Design the moving closure of a gas pressure regulator. A diaphragm pushes it down to open; a spring and the supply pressure shut it.

- Datum: the lower edge of a soft plastic seat with an 8 mm bore. All heights are with the poppet shut.
- Diaphragm: its flat centre is 14.04 mm above. With the knob backed off it can rise 0.5 mm more, so that the poppet can always shut.
- Spring: 5 mm inside, 7.4 mm outside, its upper end 3.46 mm below. It gives 47 N.
- Guide: a 4.5 mm bore, from 15.46 mm below down to the floor of the 12 mm well, at 22.96 mm below.
- Lift is 0.6 mm, ended by the well's floor, and must open at least 10 mm².
- With no gas in the line, the diaphragm can press it on the floor with 990 N.
- Supply is 20.7 bar of argon, helium, nitrogen or oxygen, −10 to 71 °C, without grease.
- Yearly need: 1,200.

One turned piece of 316L does the sealing, guiding and pushing. It is electropolished, because all of it stands in the gas.

A 45° cone from 10 to 4 mm meets the seat at 8 mm and centres itself there. At 0.6 mm lift the gap is 0.6 × sin 45° = 0.42 mm, which opens π × 7.7 × 0.42 = 10 mm². The 10 mm head leaves 35 mm² in the well and the 4 mm nose leaves 38 mm² in the seat's bore, so the cone alone throttles.

The head's underside is the spring's shoulder. The 4.45 mm shank passes through the spring and runs in the guide with 0.05 mm of play. It ends 0.6 mm above the floor and so limits the lift itself.

The hardest load is 990 N on the nose's tip. Its 0.3 mm chamfer leaves a 3.4 mm flat: 990 / 9.1 = 109 MPa, which annealed 316L bears.

The model, in OpenSCAD:

```openscad
// Poppet. Its origin is where the 45 degree cone meets the seat's edge.

$fn = 96;

EDGE = 0.3;  // broken edges
DIAPHRAGM_Z = 25;
WELL_Z = -12;
SEAT_BORE = 8;
LEDGE_Z = 11;
SEAT_SQUEEZE = 0.08;  // the clamped seat is drawn unsqueezed, so it overlaps the ledge that it lies on by half of this
POPPET_NOSE = 4;
POPPET_HEAD = 10;
POPPET_SHANK = 4.5;
POPPET_SHOULDER_Z = 7.5;
LIFT = 0.6;
SEAT_Z = LEDGE_Z - SEAT_SQUEEZE / 2;

shank = POPPET_SHANK - 0.05;
foot = WELL_Z + LIFT - SEAT_Z;
top = DIAPHRAGM_Z - SEAT_Z;
shoulder = POPPET_SHOULDER_Z - SEAT_Z;
cone_from = (SEAT_BORE - POPPET_HEAD) / 2;
cone_to = (SEAT_BORE - POPPET_NOSE) / 2;

module poppet() {
    rotate_extrude()
        polygon([
            [0, foot],
            [shank / 2 - EDGE, foot],
            [shank / 2, foot + EDGE],
            [shank / 2, shoulder],
            [POPPET_HEAD / 2, shoulder],
            [POPPET_HEAD / 2, cone_from],
            [POPPET_NOSE / 2, cone_to],
            [POPPET_NOSE / 2, top - EDGE],
            [POPPET_NOSE / 2 - EDGE, top],
            [0, top]
        ]);
}

poppet();
```
